- Holds the front idler of a rubber track in a fork, and clamps it to the fork's outer arm. The axle stands still while the idler turns.
- Datum: the idler's middle plane.
- Bearings: two 6205, bore 25 mm, centred 22.5 mm either side, with a 30 mm long spacer of 25.4 mm bore between their inner rings.
- Beyond them sit two bushes of 25.4 mm bore. The one on the chassis's outer side reaches from 30 to 51 mm, the one on the inner side from 30 to 55.7 mm.
- The fork's arms support the bushes about 46 mm either side of the datum.
- Faces to be clamped: the arm at 52.7 mm on the outer side, the bush's end at 55.7 mm on the inner side.
- The axle is pushed in from the side, through everything.
- Load: 11 kN across the axle, shared by the bearings.
- Mud and water. 200 a year.

Each bearing passes 5.5 kN to an arm about 24 mm away. That bends the axle with 131 N·m, or 86 MPa at 25 mm diameter, which C45 carries easily. The bearings therefore set the diameter.

The axle is turned, and its journal is ground to 24.98 mm so that the bearings slip on. It has no collar, because it must pass through both arms.

The clamped stack is 108.4 mm long and the journal only 100. With the axle set 1.5 mm toward the inner side, each journal end lies 4.2 mm inside its clamping face, so the nuts press on the stack and not on the axle's shoulders.

Both ends have an M20 thread. A 3 mm washer and a 20 mm lock nut fit on each, and the total length of 160 mm leaves 2.8 mm of axle showing. The two ends are alike, so the axle can't go in the wrong way round.

The model, in CadQuery:

```python
"""Idler axle. z = 0 is its own middle, which lies 1.5 mm to the inner side of the idler's middle plane."""

import cadquery as cq

LEAD_IN = 1
BEARING_BORE = 25
JOURNAL_D = BEARING_BORE - 0.02
AXLE_M = 20
IDLER_JOURNAL, IDLER_AXLE_END = 50, 80


def turned(points):
    """A half section of (radius, z) points, revolved about z."""
    return cq.Workplane("XZ").polyline(points).close().revolve(360, (0, 0, 0), (0, 1, 0))


def axle_end(shoulder, end):
    """Journal's end and M20 thread of an axle, as (radius, z); the arm or bush and the washer cover the thread's run-out."""
    return [
        (JOURNAL_D / 2, shoulder - LEAD_IN),
        (JOURNAL_D / 2 - LEAD_IN / 2, shoulder),
        (AXLE_M / 2, shoulder),
        (AXLE_M / 2, end - 2),
        (AXLE_M / 2 - 2, end),
        (0, end),
    ]


upper = axle_end(IDLER_JOURNAL, IDLER_AXLE_END)
lower = [(r, -z) for r, z in reversed(upper)]

result = turned(upper + lower)
```
